A robot's arm lifts sideways in this part, which itself swings on a shaft from the chest. Datum: the middle of the lift axis, with x along that axis and z toward the chest.

- Chest shaft: a 52 mm flange with its face at z 47, a 24 mm spigot 3 mm high, and six M5 threads on a 40 mm circle.
- The lift servo lies between x −30 and +30. At +30 is its horn, with an 8 mm centre hole and six M4 threads on a 30 mm circle. At −30 is a free-running pin with an M6 thread.
- Parts that turn with the arm sweep a radius of 39.5 mm, 57 mm wide.
- On both outer sides a cover is screwed on with M3 at y ±14, z 24. On the pin's side a cable clip needs M3 at y −9, z 33.
- Torque about the lift axis: 15 N·m steady, 37 N·m peak, all through the horn.
- Torque about the chest shaft, from the swing drive: 19.3 N·m steady, 47.6 N·m peak, shared by both cheeks. Both peaks can come at once.
- Needed: 40 a year, two to a robot.

All the lift torque enters at one cheek and has to twist the base strip on its way to the shaft. That and the swing's torque set the thickness. First the lift alone: for a strip 52 mm wide and 4 mm thick, 3 × 37,000 / (52 × 4²) gives 133 MPa of shear. S235 yields at about 136 in shear, which leaves nothing, while S355 has about 205. In 3 mm sheet it would be 237 MPa, too much even for S355.

The swing's peak pushes the two cheeks opposite ways along y. In 4 mm sheet that is 47,600 / 64 = 744 N each, and at 45 mm from the base another 33.5 N·m of twist. With both peaks at once the horn's side would take 70.5 N·m, or 254 MPa, which is 24% over what S355 bears. The sheet is therefore 5 mm thick. The cheeks then take 47,600 / 65 = 732 N each at 44.5 mm from the base, the twist comes to 69.6 N·m, and 3 × 69,600 / (52 × 5²) gives 161 MPa.

It is a U of 5 mm S355MC, laser-cut and bent. Its cheeks stand 60 mm apart inside and 70 mm outside, so the covers' designer is asked for screw posts 1 mm shorter than 4 mm sheet would need. The bends have an inside radius of 4 mm, which clears the sweeping parts' edges by 1.1 mm. This cold-forming grade can be bent that tightly: at 5 mm it takes a radius of 2.5 mm. The base runs from 42 to 47, which clears the sweeping parts by 2.5 mm. Button heads are 2.75 mm high, and at the four M5 screws at y ±10 they would pass these parts by only about 0.5 mm, so those four are countersunk, flush with the base. The two at y ±20 keep button heads: the sweep curves away there and leaves them over 3 mm, while a countersink would come within 0.4 mm of the sheet's edge. The 52 mm width matches the shaft's flange, and the cheeks end round about the axis.

Bending isn't accurate enough for the pilots. The base and both cheeks are therefore drilled and reamed afterwards in one jig, which keeps the lift axis square to the shaft. The countersinks follow from between the cheeks, with a piloted tool on a long shank.

CAD program (FreeCAD, mm):

```python
"""Yoke."""

import math
import FreeCAD as App
import Part
from FreeCAD import Vector

CLEAR = {2: 2.4, 2.5: 2.9, 3: 3.4, 4: 4.5, 5: 5.5, 6: 6.6, 8: 9, 2.2: 2.6, 2.9: 3.4, 3.5: 4}
X = Vector(1, 0, 0)
Z = Vector(0, 0, 1)


def ring_of(diameter, count, start=0):
    turns = [math.radians(start + 360 * k / count) for k in range(count)]
    return [(diameter / 2 * math.cos(t), diameter / 2 * math.sin(t)) for t in turns]


def level(z, points):
    return [(x, y, z) for x, y in points]


def drill(shape, out, points, d, depth):
    """Holes from points on a face, going in against out."""
    return shape.cut([Part.makeCylinder(d / 2, depth, Vector(*p), -out) for p in points])


def rounded_block(across, top, width, bend):
    """A block that reaches well below the X axis, its two long top edges rounded."""
    block = Part.makeBox(across, 2 * width, top + width, Vector(-across / 2, -width, -width))
    edges = [e for e in block.Edges
             if abs(e.CenterOfMass.z - top) < 0.01 and abs(abs(e.CenterOfMass.x) - across / 2) < 0.01]
    return block.makeFillet(bend, edges)


def fork(inside, reach, width, t, bend=None):
    """A bent U that opens downward: its cheeks end round about the X axis, its base lies reach above it. Its inside radius is bend, or else t."""
    bend = bend or t
    side = rounded_block(inside + 2 * t, reach + t, width, bend + t)
    side = side.cut(rounded_block(inside, reach, width, bend))

    left, right = Vector(-inside, -width / 2, 0), Vector(-inside, width / 2, 0)
    top = Vector(0, 0, reach + t)
    cheek = Part.Wire([
        Part.Arc(left, Vector(-inside, 0, -width / 2), right).toShape(),
        Part.LineSegment(right, right + top).toShape(),
        Part.LineSegment(right + top, left + top).toShape(),
        Part.LineSegment(left + top, left).toShape(),
    ])
    return side.common(Part.Face(cheek).extrude(Vector(2 * inside, 0, 0))).removeSplitter()


ARM_LEAD = 4.8
CLIPS = {ARM_LEAD: (8, 3, 9), 5: (10, 4, 10.5), 8: (10, 4, 12)}  # by cable: width, screw, from the cable to the screw
LARGE = {"length": 54, "circle": 30, "screws": 6, "thread": 4, "idler": "6001", "pilot": 8}
HORN_HIGH = 3


def horn_holes(servo):
    return ring_of(servo["circle"], servo["screws"], 180 / servo["screws"])


YOKE_T, YOKE_REACH, YOKE_W, YOKE_IN = 5, 42, 52, LARGE["length"] + 2 * HORN_HIGH
YOKE_BEND, YOKE_SINK = 4, 11.3  # inside radius; countersink for M5
SHAFT_HOLES = ring_of(40, 6)
EDGE_HOLES, SUNK_HOLES = SHAFT_HOLES[::3], SHAFT_HOLES[1:3] + SHAFT_HOLES[4:]  # two lie too near the sheet's edges for a countersink
SHAFT_SPIGOT = 24
CAP_SCREWS = (-14, 14)
CAP_SCREW_AT = 24  # from the lift axis toward the chest
IDLER_THREAD = {"6001": 6, "608": 4}
YOKE_CLIP = (-YOKE_IN / 2 - YOKE_T, -CLIPS[ARM_LEAD][2], 33)


def cheek_holes(shape, servo, inside, t):
    """The horn's pilot and screws on +x, the idler pin's screw on -x."""
    shape = drill(shape, X, [(inside / 2 + t, 0, 0)], servo["pilot"], t)
    shape = drill(shape, X, [(inside / 2 + t, u, v) for u, v in horn_holes(servo)], CLEAR[servo["thread"]], t)
    return drill(shape, -X, [(-inside / 2 - t, 0, 0)], CLEAR[IDLER_THREAD[servo["idler"]]], t)


yoke = fork(YOKE_IN, YOKE_REACH, YOKE_W, YOKE_T, YOKE_BEND)
yoke = cheek_holes(yoke, LARGE, YOKE_IN, YOKE_T)
yoke = drill(yoke, Z, level(YOKE_REACH + YOKE_T, [(v, u) for u, v in EDGE_HOLES]), CLEAR[5], YOKE_T)
sunk = level(YOKE_REACH, [(v, u) for u, v in SUNK_HOLES])  # flush, clear of the sweeping parts
yoke = drill(yoke, -Z, sunk, CLEAR[5], YOKE_T)
yoke = yoke.cut([Part.makeCone(YOKE_SINK / 2, 0, YOKE_SINK / 2, Vector(*p), Z) for p in sunk])  # 90 degrees
yoke = drill(yoke, Z, [(0, 0, YOKE_REACH + YOKE_T)], SHAFT_SPIGOT, YOKE_T)
yoke = drill(yoke, X, [(YOKE_IN / 2 + YOKE_T, v, CAP_SCREW_AT) for v in CAP_SCREWS], 3, YOKE_IN + 2 * YOKE_T)
yoke = drill(yoke, -X, [YOKE_CLIP], 3, YOKE_T)

result = yoke
Part.show(result)
```
